Design the tube between a robot's shoulder hub and its elbow head. Heights are from the shoulder axis; x runs along that axis, and zero is the arm's middle.

The hub's face is at 165 mm and the head's at 680 mm. Both are about 185 mm (x) by 208 mm (y) and have the same pattern: M8 threads at x ±83 with y 0 and ±52, and at y ±96 with x 0 and ±48; 8 mm dowel holes at (−63, 75) and (63, −75).

The tube is lowered over a spring cylinder of 112 mm, centred at x −6, that ends at 655 mm. A cable runs up its +y side, out to y 77, with ties at 325 and 450 mm that a hand must reach later. A conduit post, M8, stands on the +x side at y 26, height 600.

It takes 3,000 N m of bending, and the inside is under slight air pressure. 200 a year.

A closed box tube is stiff both ways and keeps air in. At 200 a year I cast it in sand from A356, round one core that runs from end to end.

The contents set the bore, 138 × 164 mm; with a 7 mm wall the outside is 152 × 178 mm. The service opening on the +y side, 80 × 200 mm round height 385, reaches both ties and is the weakest section. There 3,000 N m gives about 23 MPa, which leaves room for fatigue in a casting.

Towards each end the tube flares over 60 mm into the flange, and the wall grows to 11 mm. The screws stand 7 mm outside the tube's flat sides. Each has an open pocket, 22 mm wide and 50 mm long, so it drops in from the side and a straight driver runs along the tube. 14 mm of flange stays under each head.

A second, slim hatch opens the −y side. Both hatches have milled seats with M3 threads for gasketed covers.

The model, in CadQuery:

```python
"""Upper arm."""

import math
import cadquery as cq

DRAFT = math.tan(math.radians(1.5))
DRILL_POINT = 140


def corners(u, v):
    return [(a * u, b * v) for a, b in ((1, 1), (-1, 1), (-1, -1), (1, -1))]


def centred(half_x, half_y, bevel, r):
    """Section of a cast arm: bevelled corners, and draft to both sides of the parting at x = 0.

    Outlines are lists of circles (u, v, radius), anticlockwise, with a band drawn round them."""
    steps = [(half_x - r, bevel), (half_x - r - bevel, 0), (0, 0), (r + bevel - half_x, 0), (r - half_x, bevel)]
    half = [(u, half_y - r - drop - DRAFT * (abs(u) - drop), r) for u, drop in steps]
    return half + [(-u, -v, r) for u, v, r in half]


STOP_FACE = 104
HUB_TOP = 165
ARM_TOP = 680
ARM_HALF_X = 76
ARM_HALF_Y = 89
ARM_FLANGE = centred(93, STOP_FACE + 1, 20, 14)
ARM_TUBE = centred(ARM_HALF_X, ARM_HALF_Y, 8, 14)
ARM_MOUTH = centred(65, 78, 14, 8)
ARM_BORE, ARM_GRIP, ARM_FLARE = centred(ARM_HALF_X - 7, ARM_HALF_Y - 7, 8, 7), 14, 60
ARM_SIDE_SCREWS, ARM_FACE_SCREWS, ARM_SCREW_X, ARM_SCREW_Y = [-52, 0, 52], [-48, 0, 48], ARM_HALF_X + 7, ARM_HALF_Y + 7
ARM_SCREWS = [(s * ARM_SCREW_X, y) for s in (1, -1) for y in ARM_SIDE_SCREWS] + [(x, s * ARM_SCREW_Y) for s in (1, -1) for x in ARM_FACE_SCREWS]
ARM_SCREW_HOLE = 9  # clears M8
ARM_POCKET = (22, 50, 6.8, 3.5)  # wide, long, floor behind the screw's axis, corner
ARM_DOWELS = [(-63, 75), (63, -75)]
ARM_HATCH_HALF, ARM_HATCH_Y, ARM_HATCH_Z = 45, 0.8 - ARM_HALF_Y, 410
ARM_HATCH_SCREWS = [*corners(15, ARM_HATCH_HALF + 6), *corners(15, ARM_HATCH_HALF / 3 + 2)]
SERVICE_HATCH_Y, SERVICE_HATCH_Z = ARM_HALF_Y - 1.6, 385  # hand hole to the harness's holds
SERVICE_HATCH_SCREWS = [*(point for v in (18, 54, 90) for point in corners(45.5, v)), *corners(18, 105.5)]
ARM_HOSE, ARM_HOSE_X = (26, 600), ARM_HALF_X - 1
CUT_OUT = 25  # how far pockets run out from their floors


def band(circles, z):
    """The wire of a band drawn round circles of one radius."""
    ways = [math.atan2(b[1] - a[1], b[0] - a[0]) - math.pi / 2 for a, b in zip(circles, circles[1:] + circles[:1])]

    def rim(k, way):
        u, v, r = circles[k % len(circles)]
        return u + r * math.cos(way), v + r * math.sin(way)

    path = cq.Workplane("XY", origin=(0, 0, z)).moveTo(*rim(0, ways[-1]))
    for k, way in enumerate(ways):
        sweep = (way - ways[k - 1]) % math.tau
        path = path.threePointArc(rim(k, way - sweep / 2), rim(k, way)).lineTo(*rim(k + 1, way))
    return path.close().val()


def through(rows):
    """Lofts (z, outline) rows."""
    return cq.Workplane(obj=cq.Solid.makeLoft([band(circles, z) for z, circles in rows], True))


ARM_SKIN = [(HUB_TOP, ARM_FLANGE), (HUB_TOP + 12, ARM_FLANGE), (HUB_TOP + ARM_FLARE, ARM_TUBE), (ARM_TOP - ARM_FLARE, ARM_TUBE), (ARM_TOP - 12, ARM_FLANGE), (ARM_TOP, ARM_FLANGE)]
ARM_ROOM = [(HUB_TOP, ARM_MOUTH), (HUB_TOP + ARM_FLARE, ARM_MOUTH), (HUB_TOP + 95, ARM_BORE), (ARM_TOP - 95, ARM_BORE), (ARM_TOP - ARM_FLARE, ARM_MOUTH), (ARM_TOP, ARM_MOUTH)]

tube = through(ARM_SKIN).cut(through(ARM_ROOM))

# Flange screws with their pockets, and dowels, alike at both ends
wide, long, behind, corner = ARM_POCKET
pocket_plane = cq.Workplane("XY", origin=(0, 0, HUB_TOP + ARM_GRIP + long / 2))
pocket_x = ARM_SCREW_X - behind + CUT_OUT / 2
pocket_y = ARM_SCREW_Y - behind + CUT_OUT / 2
side_pockets = (
    pocket_plane.pushPoints([(s * pocket_x, y) for s in (1, -1) for y in ARM_SIDE_SCREWS])
    .box(CUT_OUT, wide, long)
    .edges("|X")
    .fillet(corner)
)
face_pockets = (
    pocket_plane.pushPoints([(x, s * pocket_y) for s in (1, -1) for x in ARM_FACE_SCREWS])
    .box(wide, CUT_OUT, long)
    .edges("|Y")
    .fillet(corner)
)
screw_holes = (
    cq.Workplane("XY", origin=(0, 0, HUB_TOP))
    .pushPoints(ARM_SCREWS)
    .circle(ARM_SCREW_HOLE / 2)
    .extrude(ARM_GRIP + 1)
)
# reamed 8 x 11 after a 7.8 drill
drill_tip = 11.5 + 3.9 / math.tan(math.radians(DRILL_POINT / 2))
dowel_hole = (
    cq.Workplane("XZ")
    .polyline([(0, 0), (4, 0), (4, 11), (3.9, 11), (3.9, 11.5), (0, drill_tip)])
    .close()
    .revolve(360, (0, 0, 0), (0, 1, 0))
)
dowel_holes = [dowel_hole.translate((x, y, HUB_TOP)) for x, y in ARM_DOWELS]

for tool in (side_pockets, face_pockets, screw_holes, *dowel_holes):
    tube = tube.cut(tool).cut(tool.mirror("XY", (0, 0, (HUB_TOP + ARM_TOP) / 2)))

# Service hatch: seat, window and M3 threads
service_seat = cq.Workplane("XZ", origin=(0, SERVICE_HATCH_Y, SERVICE_HATCH_Z))
service_window = cq.Workplane("XZ", origin=(0, SERVICE_HATCH_Y - 8, SERVICE_HATCH_Z))
tube = (
    tube.cut(service_seat.rect(104, 224).extrude(-CUT_OUT).edges("|Y").fillet(21))
    .cut(service_window.rect(80, 200).extrude(-CUT_OUT).edges("|Y").fillet(20))
    .cut(service_seat.pushPoints(SERVICE_HATCH_SCREWS).circle(3 / 2).extrude(8))
)

# Slim hatch on the other face
hatch_seat = cq.Workplane("XZ", origin=(0, ARM_HATCH_Y, ARM_HATCH_Z))
hatch_window = cq.Workplane("XZ", origin=(0, ARM_HATCH_Y + 8, ARM_HATCH_Z))
tube = (
    tube.cut(hatch_seat.slot2D(2 * ARM_HATCH_HALF + 42, 42, 90).extrude(CUT_OUT))
    .cut(hatch_window.slot2D(2 * (ARM_HATCH_HALF - 8) + 20, 20, 90).extrude(CUT_OUT))
    .cut(hatch_seat.pushPoints(ARM_HATCH_SCREWS).circle(3 / 2).extrude(-8))
)

# Hose clip: spot face and M8 thread
hose = cq.Workplane("YZ", origin=(ARM_HOSE_X, *ARM_HOSE))
tube = tube.cut(hose.circle(24 / 2).extrude(2)).cut(hose.circle(8 / 2).extrude(-16))

result = tube
```
